- Wheel-side half of a gearbox that pupils can open. Datum: axle line; z = 0 on the wheel-side face, inward positive; the motor lies toward −x.
- Other half: meets this one at z = 9.4; body 22.5 mm wide.
- Output shaft: 5.5 mm, slightly tapered. The wheel hub ends at z = −1.2, and a loose gear on the shaft starts at z = 8.0.
- Steel pin 2 × 17.8 mm at x = −12, from z = 0.4; the crown gear's back is at z = 5.2.
- Gears sweep radii of 9.4 mm round the axle and 8.4 mm round the pin, but only 7.5 mm round the pin below z = 9.4.
- Motor: front at x = −26.3, axis at z = 9.4, 20.1 mm can with flats 15.1 mm apart, 6.1 mm nose. Its strap pulls at x = −29.8, through a 4.4 × 4.6 mm window.
- M3 bolts at x = −20.8, y = ±8.8; 1.7 mm closing screws at x = −23.3, y = ±5.7.
- Wheel load 38 N at z = −15.7.
- 20,000 a year.

This half takes most of the wheel's leverage. With the far bearing near z = 18, the load here is about 92 N. The bore therefore runs through an 8.2 mm boss up to z = 7.9, and the pressure is 92/(5.5 × 7.9) = 2.1 MPa. ABS carries that without a bush, and at 20,000 a year it is moulded.

Side walls are 1.2 mm. The wall that the motor seats on is 2.2 mm, and its hole centres the motor's nose. A half-round neck holds the can, with a hook for the strap.

The pin's seat is straight and 2.06 mm across. Below its chamfered mouth it guides the pin over 4.2 mm, so the free tip stands at most 0.06/4.2 × 17.6 − 0.03 = 0.22 mm off, and the other half finds it on closing. Two 1.5 mm pegs line up the halves. Inside corners are R0.6. A small lug with a 2.8 mm hole stands at the nose.

The part in FreeCAD (millimetres):

```python
"""Gear case. The half on the wheel's side, with the long bearing."""

import math
import FreeCAD as App
import Part
from FreeCAD import Vector

DRAFT = 1  # bosses of the shaft and the pin, and the recesses for the screws' heads
RIB_DRAFT = 0.6  # walls, the bosses blended into them, and bores
INSIDE_R = 0.6  # inside corners, half a wall
CASE_W, CASE_T, CASE_NOSE, CASE_BACK, CASE_R = 22.5, 18.8, 11.3, -26.3, 5
CASE_WALL, CASE_FLOOR, MOTOR_WALL, BOSS_BLEND = 1.2, 1.3, 2.2, 0.8
SPLIT = CASE_T / 2
NECK_END, NECK_R, NECK_FLAT = -37.3, 11.2, 8.7
HOOK_X, HOOK_L, HOOK_W, HOOK_H = -29.8, 4.4, 4, 1.5
MOUNT_X, MOUNT_SPAN, MOUNT_HOLE = -20.8, 17.6, 3.2  # TT gear motor pattern
MOUNT_HOLES = [(MOUNT_X, s * MOUNT_SPAN / 2) for s in (1, -1)]
CASE_SCREWS = [(-23.3, s * 5.7) for s in (1, -1)]
CASE_SCREW_D = 1.7
CASE_SCREW_SEAT = 2.2
PEGS, PEG_D, PEG_H = [(8.2, s * 8.2) for s in (1, -1)], 1.5, 2.5
LUG_L, LUG_W, LUG_T, LUG_HOLE = 5, 5, 2.4, 2.8
SHAFT_D = 5.5
SHAFT_OUT = 9.1
FLAT_L = 7.9
RUN, LEAD_IN = 0.2, 0.3  # play of moulded bearings, and the chamfer at their mouths
MODULE = 0.5
SMALL_PINION, LARGE_WHEEL = (12, 0.3, 0.95, 1.35), (36, -0.3, 1.1, 1.2)  # long teeth stay in mesh when the bearings' play is taken up
PIN_X = -MODULE * (SMALL_PINION[0] + LARGE_WHEEL[0]) / 2
PIN_D = 2
PIN_Z = 0.4
PIN_PLAY = 0.06
CROWN_Z = (5.2, 6.4, 7.4, 10.3)  # back, tooth root, tooth tip, pinion's end
SECOND_Z = (8, 9.8, 14.3)  # wheel's faces, pinion's end
OUTPUT_Z = (14.4, 16.9)
END_PLAY = 0.1  # at each thrust face
CROWN_SEAT = CROWN_Z[0] - END_PLAY / 2  # the mesh presses the crown onto this face
MOTOR_D = 20.1
MOTOR_FLATS = 15.1
MOTOR_BOSS = 6.1


def slope(angle):
    return math.tan(math.radians(angle))


def taper_pin(d, height, angle=DRAFT):
    """A round boss or core pin, d across at its foot on z = 0; a negative height hangs down."""
    length = abs(height)
    return Part.makeCone(d / 2, d / 2 - length * slope(angle), length, Vector(0, 0, 0), Vector(0, 0, math.copysign(1, height)))


def lead_in(d, way, size=LEAD_IN):
    """The chamfer at the mouth of a bore d across; the mouth is on z = 0 and faces up (+1) or down (-1)."""
    return taper_pin(d + 2 * size, -way * (size + 0.2), 45)


def side_prism(points, width):
    """A prism along y, centred on y = 0, from the (x, z) points of its profile."""
    corners = [Vector(x, -width / 2, z) for x, z in points]
    return Part.Face(Part.makePolygon(corners + corners[:1])).extrude(Vector(0, width, 0))


def flatted(d, points):
    """A round bar along x on the joint's plane, cut to the (x, z) profile."""
    bar = Part.makeCylinder(d / 2, 20, Vector(NECK_END - 4, 0, SPLIT), Vector(1, 0, 0))
    return bar.common(side_prism(points, d + 1))


def journal(play=0.0):
    """The output shaft from its wheel end's shoulder to its gear, which has the mould's draft; with play, a bore for it."""
    length = OUTPUT_Z[0] + SHAFT_OUT - FLAT_L
    return taper_pin(SHAFT_D + play + 2 * length * slope(RIB_DRAFT), -length, RIB_DRAFT).translated(Vector(0, 0, OUTPUT_Z[0]))


def symmetric_wire(points, centres):
    """A closed wire from its half at y > 0. Each centre makes an arc to the next point, None a straight line."""
    def flip(p):
        return None if p is None else Vector(p.x, -p.y, p.z)

    points = points + [flip(p) for p in reversed(points)]
    centres = centres + [None] + [flip(c) for c in reversed(centres)] + [None]
    edges = []
    for start, end, centre in zip(points, points[1:] + points[:1], centres):
        if centre is None:
            edges.append(Part.LineSegment(start, end).toShape())
        else:
            to_middle = (start + end) * 0.5 - centre
            middle = centre + to_middle * ((start - centre).Length / to_middle.Length)
            edges.append(Part.Arc(start, middle, end).toShape())
    return Part.Wire(edges)


def case_outline(z, inset=0.0):
    nose, back = CASE_NOSE - inset, CASE_BACK + inset
    y, r = CASE_W / 2 - inset, CASE_R - inset
    return symmetric_wire(
        [Vector(back, y, z), Vector(nose - r, y, z), Vector(nose, y - r, z)],
        [None, Vector(nose - r, y - r, z)],
    )


def room_outline(z, inset=0.0):
    """The walls' inside with the bosses of screws, mount holes and pegs blended into it."""
    # the blends' centres are where the walls and bosses, grown by BOSS_BLEND, meet
    back = CASE_BACK + MOTOR_WALL + BOSS_BLEND
    side = CASE_W / 2 - CASE_WALL - BOSS_BLEND
    nose = CASE_NOSE - CASE_WALL - BOSS_BLEND
    screw, mount, peg = [Vector(p[0][0], p[0][1], z) for p in (CASE_SCREWS, MOUNT_HOLES, PEGS)]
    screw_r = 2.5 + BOSS_BLEND
    mount_r = MOUNT_HOLE / 2 + 1.1 + BOSS_BLEND
    peg_r = PEG_D / 2 + 0.95 + BOSS_BLEND

    between = mount - screw
    distance = between.Length
    along = (distance**2 + screw_r**2 - mount_r**2) / (2 * distance)
    aside = math.sqrt(screw_r**2 - along**2)
    u = between * (1 / distance)

    back_screw = Vector(back, screw.y - math.sqrt(screw_r**2 - (back - screw.x) ** 2), z)
    screw_mount = screw + u * along + Vector(u.y, -u.x, 0) * aside
    mount_side = Vector(mount.x + math.sqrt(mount_r**2 - (side - mount.y) ** 2), side, z)
    side_peg = Vector(peg.x - math.sqrt(peg_r**2 - (side - peg.y) ** 2), side, z)
    peg_nose = Vector(nose, peg.y - math.sqrt(peg_r**2 - (nose - peg.x) ** 2), z)

    blend = BOSS_BLEND - inset
    points = []
    for centre, first, second in (
        (back_screw, Vector(-1, 0, 0), screw - back_screw),
        (screw_mount, screw - screw_mount, mount - screw_mount),
        (mount_side, mount - mount_side, Vector(0, 1, 0)),
        (side_peg, Vector(0, 1, 0), peg - side_peg),
        (peg_nose, peg - peg_nose, Vector(1, 0, 0)),
    ):
        points += [centre + way * (blend / way.Length) for way in (first, second)]
    return symmetric_wire(points, [back_screw, screw, screw_mount, mount, mount_side, None, side_peg, peg, peg_nose])


def gear_room():
    """The hollow of a case half, between the bosses of screws and pegs."""
    inset = (SPLIT - CASE_FLOOR) * slope(RIB_DRAFT)
    hollow = Part.makeLoft([room_outline(CASE_FLOOR, inset), room_outline(SPLIT)], True, True)
    return hollow.makeFillet(INSIDE_R, [e for e in hollow.Edges if e.CenterOfMass.z < CASE_FLOOR + 0.01])


def motor_cradle():
    """The hollow of the neck, which runs out past its end."""
    start = NECK_END - 2
    half_flats = (MOTOR_FLATS + 0.1) / 2
    low, high = SPLIT - half_flats, SPLIT + half_flats
    low_end, high_end = [CASE_BACK + (z - SPLIT + MOTOR_FLATS / 2) * slope(RIB_DRAFT) for z in (low, high)]
    cradle = flatted(MOTOR_D + 0.1, [(start, low), (low_end, low), (high_end, high), (start, high)])
    return cradle.makeFillet(INSIDE_R, [e for e in cradle.Edges if e.BoundBox.XMax > NECK_END])


def case_half():
    """What both halves share. z = 0 is the outer face and z = SPLIT the joint."""
    flat = SPLIT - NECK_FLAT
    neck = flatted(2 * NECK_R, [
        (NECK_END + NECK_FLAT * slope(RIB_DRAFT), flat),
        (CASE_BACK + 0.8, flat),
        (CASE_BACK + 0.8, SPLIT),
        (NECK_END, SPLIT),
    ])
    half = Part.makeLoft([case_outline(0, SPLIT * slope(RIB_DRAFT)), case_outline(SPLIT)], True, True)
    half = half.makeFillet(0.6, [e for e in half.Edges if e.CenterOfMass.z < 0.01 and e.CenterOfMass.x > CASE_BACK + 1])
    half = half.fuse(neck).removeSplitter()
    half = half.cut(motor_cradle()).cut(gear_room())
    boss_l = 2 * MOTOR_WALL + 1
    half = half.cut(Part.makeCylinder(MOTOR_BOSS / 2 + 0.05, boss_l, Vector(CASE_BACK - boss_l / 2, 0, SPLIT), Vector(1, 0, 0)))  # centres the motor
    # hook for the strap, with a ramp behind it
    hook = side_prism([(HOOK_X - HOOK_L, flat), (HOOK_X - HOOK_L / 3, flat - HOOK_H), (HOOK_X, flat - HOOK_H), (HOOK_X, flat)], HOOK_W)
    half = half.fuse(hook).removeSplitter()
    for x, y in MOUNT_HOLES:
        half = half.cut(taper_pin(MOUNT_HOLE + 0.1, SPLIT, RIB_DRAFT).translated(Vector(x, y, 0)))
    return half


case = case_half()
case = case.fuse(taper_pin(8.2, SECOND_Z[0] - END_PLAY - CASE_FLOOR).translated(Vector(0, 0, CASE_FLOOR)))
case = case.fuse(taper_pin(4.5, CROWN_SEAT - CASE_FLOOR).translated(Vector(PIN_X, 0, CASE_FLOOR))).removeSplitter()
# the feet of both bosses are the only full circles on the floor
case = case.makeFillet(INSIDE_R, [e for e in case.Edges if abs(e.CenterOfMass.z - CASE_FLOOR) < 0.01 and len(e.Vertexes) == 1])
case = case.fuse(taper_pin(4, -1.3).translated(Vector(PIN_X, 0, 0)))  # backs the pin's seat, whose floor is only 0.4 thick without it
case = case.fuse(taper_pin(8, -0.3)).removeSplitter()
case = case.cut(Part.makeCylinder((PIN_D + PIN_PLAY) / 2, SPLIT, Vector(PIN_X, 0, PIN_Z)))  # a straight seat holds the pin upright for the cover
case = case.cut(journal(RUN))
for x, z, d in ((0, SECOND_Z[0] - END_PLAY, SHAFT_D + 2 * RUN), (PIN_X, CROWN_SEAT, PIN_D + RUN)):
    case = case.cut(lead_in(d, 1).translated(Vector(x, 0, z)))

lug = Part.makeBox(LUG_L + 0.5, LUG_W, LUG_T, Vector(CASE_NOSE - 0.5, -LUG_W / 2, SPLIT - LUG_T))
lug = lug.makeFillet(0.8, [e for e in lug.Edges if e.BoundBox.XMin > CASE_NOSE + LUG_L - 0.01 and abs(e.CenterOfMass.y) > LUG_W / 2 - 0.01])
lug = lug.cut(Part.makeCylinder(LUG_HOLE / 2, LUG_T + 2, Vector(CASE_NOSE + LUG_L / 2, 0, SPLIT - LUG_T - 1)))
case = case.fuse(lug).removeSplitter()

for x, y in CASE_SCREWS:
    case = case.cut(taper_pin(3.5, CASE_SCREW_SEAT).translated(Vector(x, y, 0)))
    case = case.cut(taper_pin(CASE_SCREW_D + 0.4, SPLIT, RIB_DRAFT).translated(Vector(x, y, 0)))
for x, y in PEGS:
    peg = Part.makeCylinder(PEG_D / 2, PEG_H, Vector(x, y, SPLIT))
    peg = peg.makeChamfer(0.25, [e for e in peg.Edges if e.CenterOfMass.z > SPLIT + PEG_H - 0.01])
    case = case.fuse(peg)

result = case.removeSplitter()
Part.show(result)
```
